A centrifuge's outer shell covers both sides and forms the deck under the lid. Places are (x, y) in mm from the rotor's axis, front at −y; z is from the bench.

- Inside it stand a base and walls, 550 wide, from y −318 to 278. The base's underside is at z 18, the walls' tops at 360.5, with corners of radius 4.
- The base has M4 threads in each side at z 33, y −266, −92, 82 and 256.
- The bowl's rim, 482.4 across, rises through the deck. Its gasket lands on the deck at radius 255 to 258; the lid presses it with about 140 N.
- Through the deck pass strikers, 26 × 4, at (±215, −274); collars, 38 × 26, at (±215, 201); and hinge brackets, 40 wide, at x ±192.5, from y 249 to 275.
- Warm air leaves at both sides, but no finger enters.
- It is wiped with 70% ethanol.
- Width: at most 620. Yearly need: 1,500.

Sides and deck are one sheet of DC01, 1.5 mm thick, laser-cut, bent to a U and powder coated white. There is no seam at either side of the deck where liquid could enter, and the shell lifts off in one piece.

It is 554 mm wide, which leaves 0.5 mm beside the frame. The deck rests on the walls' top edges, so thin sheet can carry the gasket's 140 N. The side holes are upright slots, 7 × 4.8 mm: the deck settles on the walls before the screws are tightened.

The deck's main hole is 486 mm across, 1.8 mm clear of the bowl all round. The gasket covers this gap and lands on flat sheet outside it. The strikers' slots are 36 × 8 mm, with 5 mm at each end, because the strikers enter on an arc. The hinges' notches are open to the rear, because only a 3 mm strip would be left behind the brackets.

Five slots in each side, 124 × 4.5 mm, let warm air out and keep fingers out.

The part in CadQuery (millimetres):

```python
"""Shell."""

import cadquery as cq

WIDTH, FRONT, REAR = 554, -318, 278
FOOT_H = 18
DECK = 362
SHELL_T = 1.5
CEILING = DECK - SHELL_T
SIDE_SCREW_Y, SIDE_SCREW_Z = [FRONT + 52 + 174 * k for k in range(4)], 33
VENT, VENT_AT, VENT_PITCH = (124, 4.5), (FRONT + 118, DECK - 54), 10.5
LUG_X = 215  # strikers and collars, to either side of the rotor's axis
STRIKER_Y = -274
STRIKER_W = 26
HINGE_X = 192.5
HINGE_W = 40
HINGE_FRONT = 249
COLLAR_Y, COLLAR_CUT = 201, (38, 26)
BOWL_R = 240


def mirrored(x, y):
    """A point on the right and its twin on the left."""
    return [(x, y), (-x, y)]


def block(width, top, radius):
    """A full-length block from the foot up, its long top edges rounded."""
    return (
        cq.Workplane("XY", origin=(0, FRONT, FOOT_H))
        .box(width, REAR - FRONT, top - FOOT_H, centered=(True, False, False))
        .edges("|Y and >Z")
        .fillet(radius)
    )


# a sheet bent to a U, open downwards
shell = block(WIDTH, DECK, 2 * SHELL_T).cut(
    block(WIDTH - 2 * SHELL_T, CEILING, SHELL_T)
)

deck_openings = (
    cq.Workplane("XY", origin=(0, 0, CEILING))
    .circle(BOWL_R + 3)
    .pushPoints(mirrored(LUG_X, STRIKER_Y))
    .slot2D(STRIKER_W + 10, 8, 90)
    .pushPoints(mirrored(LUG_X, COLLAR_Y))
    .slot2D(*COLLAR_CUT, 90)
    .pushPoints(mirrored(HINGE_X, REAR))
    .rect(HINGE_W + 1, 2 * (REAR - HINGE_FRONT) + 1)
    .extrude(SHELL_T)
)

vents = (
    cq.Workplane("YZ", origin=(0, *VENT_AT))
    .rarray(1, VENT_PITCH, 1, 5)
    .slot2D(*VENT)
    .extrude(WIDTH, both=True)
)

side_screws = (
    cq.Workplane("YZ")
    .pushPoints([(y, SIDE_SCREW_Z) for y in SIDE_SCREW_Y])
    .slot2D(7, 4.8, 90)
    .extrude(WIDTH, both=True)
)

result = shell.cut(deck_openings).cut(vents).cut(side_screws)
```
